- Front plate of a control panel in a chair's armrest: it frames a display and fifteen rubber keys.
- It drops into a tray's recess, 257 x 67 mm with 7.5 mm corners and 2.5 mm deep, and rests on a narrow ledge. Its front should lie flush.
- Datum: the recess's centre, x along its length.
- Keys: 16 x 10 mm with 3 mm corners, in five columns at x = 14 to 102, 22 mm apart, and three rows 16 mm apart, the middle one at y = 0. They come through from behind on a common mat and move freely.
- Display: 98 x 52 mm, centred at x = -66, fixed from behind. Its raised window is 86 x 40 mm.
- Touched and wiped daily; 1,500 a year.

One flat plate with sixteen openings is quick to mould and needs no drilling. Without draft, though, its edge and openings would drag on the tool, so they have 1°: over 2.5 mm, each opening widens by 0.04 mm a side toward the back, and the outline narrows by as much toward the front. Black ABS, coloured through, stays black where fingers rub, so it isn't painted.

The plate is 2.5 mm thick, the depth of the recess, so it lies flush, and it is bonded there. At its back it measures 256.4 x 66.4 mm with 7.2 mm corners, which leaves 0.3 mm on each side, or 0.6 mm in all. If shrinkage strays by 0.1%, 257 mm changes by 0.26 mm, in the plate and in the moulded tray alike; even if the two add up to 0.52 mm, the plate drops in. With 0.1 mm on each side it wouldn't do so reliably, as the play would be only 0.2 mm in all.

Each key opening is 0.3 mm larger than its key all round at the front. That keeps the keys from binding and the gaps narrow. Between the openings remain bars of at least 5.3 mm in both directions, wide enough for the plastic to flow and to hold the mat down.

The display's opening is 90 x 44 mm. It clears the raised window by 2 mm and laps the housing by 4 mm on every side, which gives room for adhesive. The gate is on the back, in the solid strip between display and keys, so the front carries no mark.

The part in CadQuery (millimetres):

```python
"""Keypad face."""

import cadquery as cq

KEYPAD = (262, 72)
KEYPAD_WALL = 2.5
KEYS = [(22 * i + 14, 16 * j) for i in range(5) for j in (-1, 0, 1)]
KEY, DISPLAY, DISPLAY_X = (16, 10), (98, 52), -66
KEYPAD_OPENING = (KEYPAD[0] - 2 * KEYPAD_WALL, KEYPAD[1] - 2 * KEYPAD_WALL)
DRAFT = 1  # degrees; the outline and the openings narrow toward the front


def rounded_rect(width, height, radius):
    return cq.Sketch().rect(width, height).vertices().fillet(radius).reset()


outline = rounded_rect(*[v - 0.6 for v in KEYPAD_OPENING], 7.2)
face = cq.Workplane("XY").placeSketch(outline).extrude(KEYPAD_WALL, taper=DRAFT)

# the openings at the back, 0.1 larger than at the front
key = (
    cq.Workplane("XY")
    .placeSketch(rounded_rect(KEY[0] + 0.7, KEY[1] + 0.7, 3.35))
    .extrude(KEYPAD_WALL, taper=DRAFT)
)
keys = cq.Workplane("XY").pushPoints(KEYS).eachpoint(key.val(), combine=False)
display = (
    cq.Workplane("XY", origin=(DISPLAY_X, 0, 0))
    .placeSketch(rounded_rect(DISPLAY[0] - 7.9, DISPLAY[1] - 7.9, 2))
    .extrude(KEYPAD_WALL, taper=DRAFT)
)

result = face.cut(cq.Workplane(obj=cq.Compound.makeCompound(keys.vals()))).cut(display)
```
